- Carries the foot tread that opens an incubator's lid.
- Datum: the pivot axis; sizes are forward, then up, in mm.
- Pivot shaft: its end is a square, 15.85 mm across flats and 7.7 mm long, with a shoulder behind it. An M8 end screw with a 24 mm washer clamps the arm against the shoulder.
- Tread: a flat steel plate, 64 mm deep and 5 thick, level at rest. Its underside is centred on (169, −91) and its rear edge is at 137.
- Swing: 17 degrees downwards from rest.
- The arm passes a slot 14 mm wide in a 3 mm skirt, whose faces are 92 and 95 forward. The slot's ends, at −45.3 and −132, stop the arm at rest and fully pressed.
- Below, it dips into a floor notch 16 mm wide that begins 67 forward.
- Load: 800 N down on the tread's middle, against the lower stop.
- Shoes, wet mopping.
- 300 a year.

All the motion is in one plane and the slot is narrow, so the arm is a flat profile, laser-cut from 8 mm S235 and painted black. It leaves 3 mm on each side in the skirt's slot.

From the pivot a straight bar, 24 mm deep, runs down at 33 degrees. Its parallel edges meet the slot's ends at 0 and 17 degrees, so the skirt itself is the stop.

At the tread the top edge steps down to a level seat 48 mm long. The step locates the tread's rear edge, and the tread is welded there. This step is also the weakest section, 10.3 mm deep. With 800 N about 36 mm ahead of it, the stress is 28,800 / 141 = 204 N/mm², against a yield of 235. The welded tread adds to that, but I count it only as reserve.

The hub has a 17 mm radius round a broached 16 mm square, which slips over the flats with 0.15 mm of play. The arm stands 0.3 mm proud of the shaft's end, so the washer clamps the arm and not the shaft.

The part in CadQuery (millimetres):

```python
"""Pedal arm.

PIVOT, TREAD_Y, TREAD_Z and arm_edge count from the machine's middle and the floor.
The finished arm has its origin on the pivot axis, with y forward and z up.
"""

from math import cos, radians, tan
import cadquery as cq

PIVOT = (235, 189)
SQUARE = 16
ARM_T = 8
ARM_W = 24
TREAD = (150, 64)
TREAD_Y = 404
TREAD_Z = 98
ARM_DROP = 33


def arm_edge(y, side):
    """The height at which the pedal arm's upper (1) or lower (-1) edge crosses y."""
    a = radians(ARM_DROP)
    return PIVOT[1] - (y - PIVOT[0]) * tan(a) + side * ARM_W / 2 / cos(a)


def edge(y, side):
    return (y, arm_edge(y, side))


heel = TREAD_Y - TREAD[1] / 2
outline = [
    edge(PIVOT[0], -1),
    edge(heel + 9, -1),
    (heel + 48, TREAD_Z - 9),
    (heel + 48, TREAD_Z),
    (heel, TREAD_Z),
    edge(heel, 1),
    edge(PIVOT[0], 1),
]

arm = (
    cq.Workplane("YZ", origin=(0, -PIVOT[0], -PIVOT[1]))
    .polyline(outline)
    .close()
    .extrude(ARM_T / 2, both=True)
)
boss = cq.Workplane("YZ").circle(17).extrude(ARM_T / 2, both=True)
square_hole = (
    cq.Workplane("YZ")
    .rect(SQUARE, SQUARE)
    .extrude(10, both=True)
    .edges("|X")
    .fillet(1)
)

result = arm.union(boss).cut(square_hole)
```
